Two of these rails cross the floor of an oven cabinet, one at the front and one at the rear, and carry its weight to the feet; 2,000 are needed a year. Each lies on the floor sheet between side flanges 706 mm apart, with insulation 26 mm above the floor and an upright partition welded on top 220 mm left of the middle, and takes M5 foot screws 309.5 mm either side of its middle, 10 mm ahead of its centreline. At the rear, the chamber stands on two legs, each pressing down with up to 200 N and held by an M5 screw with its nut on top, at 10 mm left and 150 mm right of the middle and 1 mm ahead of the centreline; each leg's foot is 24 mm wide and reaches from 16 mm ahead of the centreline to 7 mm behind it.

A beam 619 mm between its feet, under 26 mm high, with legs standing on it: a channel with its open side up does this, since the legs and nuts sit down inside it. I take mild steel channel 40 × 20 × 3 mm, sawn to 702 mm and drilled. Its inside is 34 mm wide, so the leg's foot clears the front wall by 1 mm.

The worst bending is under the left leg: 155 N × 299.5 mm = 46 N·m. With the screw hole taken out, the section there has a modulus of about 565 mm³, so it sees 82 MPa against a yield of 235.

Only the rear rail needs the leg holes. I drill all four 6 mm holes in both, so there is one part to stock and no wrong one to fit.

The part in build123d (millimetres):

```python
"""Base rail."""

from build123d import *

WIDTH = 711
FOOT_H = 30
T = 1.2
CX = 425.5
FOOT_INSET = 46
FOOT_WEB = 12
FOOT_WASHER_T = 1.2
CHANNEL_T = 3  # the channel's wall
RAIL_W, RAIL_H, RAIL_L, RAIL_YS, RAIL_HOLE_D = 40, 20, 702, (99, 475), 6
ROOM_D = 362
WALL = 3
MOUTH_Y = 54
BACK_Y = MOUTH_Y + ROOM_D + WALL
PAD_T = 2
RIB_H = 40
RIB_XS = (-80, 80)
LEG_HEEL = 15
CUT = Mode.SUBTRACT
ABOVE = (Align.CENTER, Align.CENTER, Align.MIN)
FLIP = Rot(180, 0, 0)
RAILS_AT = [Pos(WIDTH / 2, y, FOOT_H + T) for y in RAIL_YS]
FEET_AT = [Pos(x, y - 10, 0) for y in RAIL_YS for x in (FOOT_INSET, WIDTH - FOOT_INSET)]
LEGS_AT = [Pos(CX + x, BACK_Y + RIB_H + LEG_HEEL, FOOT_H + T + CHANNEL_T + PAD_T) * FLIP for x in RIB_XS]
FOOT_SCREWS = [at * Pos(0, 0, FOOT_H - FOOT_WEB - FOOT_WASHER_T) * FLIP for at in FEET_AT]
LEG_SCREWS = [at * Pos(0, 0, PAD_T + CHANNEL_T + T) for at in LEGS_AT]


def channel(w, h, length):
    with BuildPart() as p:
        Box(length, w, h, align=ABOVE)
        with Locations((0, 0, CHANNEL_T)):
            Box(length, w - 2 * CHANNEL_T, h, align=ABOVE, mode=CUT)
    return p.part


RAIL_HOLES = [(RAILS_AT[1].inverse() * place).position for place in FOOT_SCREWS[2:] + LEG_SCREWS]

with BuildPart() as p:
    add(channel(RAIL_W, RAIL_H, RAIL_L))
    with Locations(RAIL_HOLES):
        Hole(RAIL_HOLE_D / 2)

result = p.part
```
